- Holds the rear connections of a vacuum oven: two hose nozzles, the mains inlet and a thermal cut-out with its reset button.
- Datum: the cabinet's lower left rear corner, seen from the front (x, z).
- Room: 143.5 x 185.5 mm from that corner, bounded by the rear cover.
- Cabinet: 3.5 mm tapping screws at (9.5, 40), (9.5, 165), (133, 9.5) and (133, 165).
- Nozzles: M12 x 1, at (67.5, 71.5) and (67.5, 158.5), with a nut on each face. They are already fixed to their pipes when this part goes on from behind.
- Inlet: C14, snaps into a 27.5 x 32 mm cut-out in 1.5 mm sheet, centred at (39.5, 42).
- Cut-out: M10 x 1 bush at (105.5, 68).
- Protective earth: a weld stud M4 x 10 with a 9 mm flange, on the inner face at (102.5, 30), takes the earth lead's ring.
- Cooling air for the electrics enters here; a 12 mm test finger must not.
- Hoses and plug are pushed on by hand, with an estimated 50 N.
- 1,000 a year.

Four bought or finished units meet in one small corner, so hole positions matter most. A flat plate cut by laser gives them all in one set-up. The mains inlet's clips settle the thickness: 1.5 mm. The material is DC01 steel, powder coated. The plate carries the mains inlet, so it must be earthed: the earth stud, a separate piece that the program doesn't draw, is welded on before coating and masked, so that the lead's ring seats on bare metal.

The plate is 143 x 185 mm, which leaves 0.5 mm to the rear cover.

Nozzle holes are 12.5 mm. They slip over the M12 threads while the pipes are already in place, and the two nuts then clamp the plate wherever the pipe's length puts it. The cut-out's bush gets 10.5 mm, the inlet its 27.5 x 32 mm opening, and the four fixing screws 4 mm.

The space left between the two nozzles takes eight air slots of 40 x 4 mm, in two columns. At 4 mm they are too narrow for the test finger.

CAD program (OpenSCAD, mm):

```openscad
// Port plate. Its origin is on the floor, below the middle of the cabinet.

$fn = 96;

CAB_W = 595;
CAB_H = 440;
FOOT_H = 20;
SHELL_T = 1;
SHEET_T = 1.5;
LIP_SCREW = 9.5;
MID_Z = FOOT_H + CAB_H / 2;
PARTITION_X = -156;  // its face to the control bay
PORT_PLATE_W = 143;
PORT_PLATE_H = 185;
VENT_L = 40;
VENT_W = 4;
VENT_PITCH = 12;
CLEAR_3_5 = 4;
CLEAR_10 = 10.5;
PORT = [0, -105];  // the chamber's vacuum port, from the middle of the chamber's back wall
VALVE = [-230, MID_Z + PORT[1]];
VALVE_ARM = 30.5;
ELBOW_H = 13;
LINE_Z = VALVE_ARM + ELBOW_H;
LIMITER = [-192, 88];
INLET = [-258, 62];
INLET_CUT = [27.5, 32];
EDGE_X = CAB_W / 2 - LIP_SCREW;
LOW_Z = FOOT_H + LIP_SCREW;
TAB_X = PARTITION_X + SHELL_T - LIP_SCREW;
TAB_Z = 185;
PORT_SCREWS = [[-EDGE_X, 60], [-EDGE_X, TAB_Z], [TAB_X, LOW_Z], [TAB_X, TAB_Z]];

module rounded_rectangle(size, r) {
    offset(r = r)
        square([size[0] - 2 * r, size[1] - 2 * r], center = true);
}

module slot(length, width) {
    hull()
        for (side = [-1, 1])
            translate([side * (length - width) / 2, 0])
                circle(d = width);
}

linear_extrude(height = SHEET_T)
    difference() {
        translate([(PORT_PLATE_W - CAB_W) / 2, FOOT_H + PORT_PLATE_H / 2])
            rounded_rectangle([PORT_PLATE_W, PORT_PLATE_H], 2 * SHELL_T);

        for (p = PORT_SCREWS)
            translate(p)
                circle(d = CLEAR_3_5);

        translate(VALVE) {
            for (side = [-1, 1])
                translate([0, side * LINE_Z])
                    circle(r = 6.25);
            // cool air comes in here
            for (side = [-1, 1], row = [-1.5 : 1.5])
                translate([side * (VENT_L + 10) / 2, row * VENT_PITCH])
                    slot(VENT_L, VENT_W);
        }

        translate(LIMITER)
            circle(d = CLEAR_10);

        translate(INLET)
            rounded_rectangle(INLET_CUT, 2);
    }
```
